A piston's hollow neck has to push a central rod down, and this part joins the two. The datum is the neck's end face: 53.7 mm outside, tapped M46x1.5 to a depth of 24, with twelve slots 4 wide and 5.5 deep.

- The rod, 13 mm across with a 0.2 mm chamfer round its end, ends at height 96. It presses upward with 1130 N as long as the valve is shut, and with 2400 N at worst. An 8 mm stem goes on from it, out through your top; a thicker shank on the stem comes down to 111.
- The piston's travel must end after 6 mm on a steel ring, 55 to 61 mm across, at -6. A 62 mm hole surrounds you there.
- Inside, a 35 mm ring magnet moves up to height 84. Hall switches read it from outside, so nothing may weaken its field. Their housing stands 22 mm from the axis, from height 66 up.

It is tightened with 10 N m, must not come loose, and has to allow removal for a seal change. The space is dry. 1,800 a year are needed.

The magnet must be read through this part, so it is moulded in glass-filled polyamide, which leaves the field alone. At 1,800 a year a mould with an unscrewing ring for the thread pays.

It is a tall cap on an M46x1.5 thread, 22 mm long. Round the magnet its wall is about 2.2 mm, which leaves some 1 mm to the magnet inside and to the switches' housing outside.

The rod bears on the crown round an 8.5 mm hole for the stem. At 2400 N its 68 mm² see 35 N/mm², and 17 under the 1130 N of the shut valve. The wall is only pulled, with 2400 / 264 = 9 N/mm².

A 60 mm collar, 4 thick, seats on the neck and lands on the steel ring after 6 mm. On top is a 17 mm hexagon, which ends at 108.

Three bosses on the collar, at 0, 130 and 260°, take one 2.9 x 13 lock screw. With twelve slots below, one of them lines up every 10°, so after its 10 N m the part turns on by 10° at most.

The model, in CadQuery:

```python
"""Stop screw."""

from math import cos, radians, sin, tan
import cadquery as cq

SEAT_LIFT = 6
SLIP = 0.1
EDGE, LEAD = 0.5, 1.5  # broken edge, lead-in
DRAFT = 1  # degrees, on mouldings
ROD_TOP_Z = 740
ACTUATOR_TOP_Z = 636
HEAD_PILOT_Z = ACTUATOR_TOP_Z + 2
STOP_Z = HEAD_PILOT_Z + SEAT_LIFT
STOP_THREAD_D = 46
STOP_THREAD_LENGTH = 22
STOP_COLLAR_D, STOP_WALL, STOP_BORE, STOP_FLATS, STOP_HOLE_D = 60, 4, 39, 17, 8.5
STOP_TOP_Z = ROD_TOP_Z + 3 * STOP_WALL
LOCK_PILOT = 2.4
LOCK_R = 25
LOCK_BOSS_D = 7
LOCK_BOSS_H = 8
LOCK_ANGLES = (0, 130, 260)  # one of the stop screw's three holes meets a slot of the lift piston every 10 degrees
DOME_D, DOME_BORE, DOME_Z, CROWN_D = 41.2, 37, 729, 14
WALL = 3


def outline(points, datum=0):
    """A half section through (radius, height), with the height datum at its origin. A third size rounds that corner or, if negative, chamfers it."""
    corners = [(p[0], p[1] - datum) for p in points]
    sketch = cq.Sketch().polygon(corners + corners[:1])
    for r, z, size in (p for p in points if len(p) == 3):
        corner = sketch.reset().vertices(cq.selectors.NearestToPointSelector((r, z - datum, 0)))
        if size > 0:
            sketch = corner.fillet(size)
        else:
            sketch = corner.chamfer(-size)
    return sketch.reset()


def boss(d, length, draft=DRAFT):
    """A moulded boss that is d across at z = 0 and grows from there down."""
    cone = cq.Solid.makeCone(d / 2 + length * tan(radians(draft)), d / 2, length, cq.Vector(0, 0, -length))
    return cq.Workplane(obj=cone)


def cored_hole(d, depth, draft=DRAFT / 2):
    return boss(d, depth, -draft)


def polar(r, angle, z=0):
    return (r * cos(radians(angle)), r * sin(radians(angle)), z)


# Its crown holds the rod down; its collar lands on the steel ring and ends the piston's travel; its wall is thin round the magnet
# The lock screw forms its thread in one of three bosses, and its end stands in a slot of the lift piston
datum, thread, bore, top = STOP_Z, STOP_THREAD_D / 2, STOP_BORE / 2, ROD_TOP_Z + LEAD
section = outline([
    (bore, datum - STOP_THREAD_LENGTH), (thread, datum - STOP_THREAD_LENGTH, -1), (thread, datum), (STOP_COLLAR_D / 2, datum),
    (STOP_COLLAR_D / 2 - SLIP, datum + STOP_WALL, 1), (thread - 1, datum + STOP_WALL, LEAD), (DOME_D / 2, DOME_Z + WALL, STOP_WALL),
    (CROWN_D / 2 + STOP_WALL + EDGE, top), (0, top), (0, ROD_TOP_Z), (CROWN_D / 2, ROD_TOP_Z), (DOME_BORE / 2, DOME_Z, LEAD)], datum)
hexagon = (
    cq.Workplane("XY", origin=(0, 0, top - datum))
    .polygon(6, STOP_FLATS / cos(radians(30)))
    .extrude(STOP_TOP_Z - top, taper=DRAFT)
)
part = (
    cq.Workplane("XZ")
    .placeSketch(section)
    .revolve(360, (0, 0, 0), (0, 1, 0))
    .union(hexagon)
    .edges("%LINE")
    .edges(cq.selectors.BoxSelector(
        (-STOP_FLATS, -STOP_FLATS, top - datum - 0.1), (STOP_FLATS, STOP_FLATS, top - datum + 0.1)))
    .fillet(1)
)
part = part.cut(
    cq.Workplane("XY").circle(STOP_HOLE_D / 2).extrude(STOP_TOP_Z - datum + 1)
)
for a in LOCK_ANGLES:
    place = polar(LOCK_R, a, LOCK_BOSS_H)
    part = part.union(boss(LOCK_BOSS_D, LOCK_BOSS_H - 1).translate(place))
    part = part.cut(cored_hole(LOCK_PILOT + SLIP, LOCK_BOSS_H).translate(place))

result = part
```
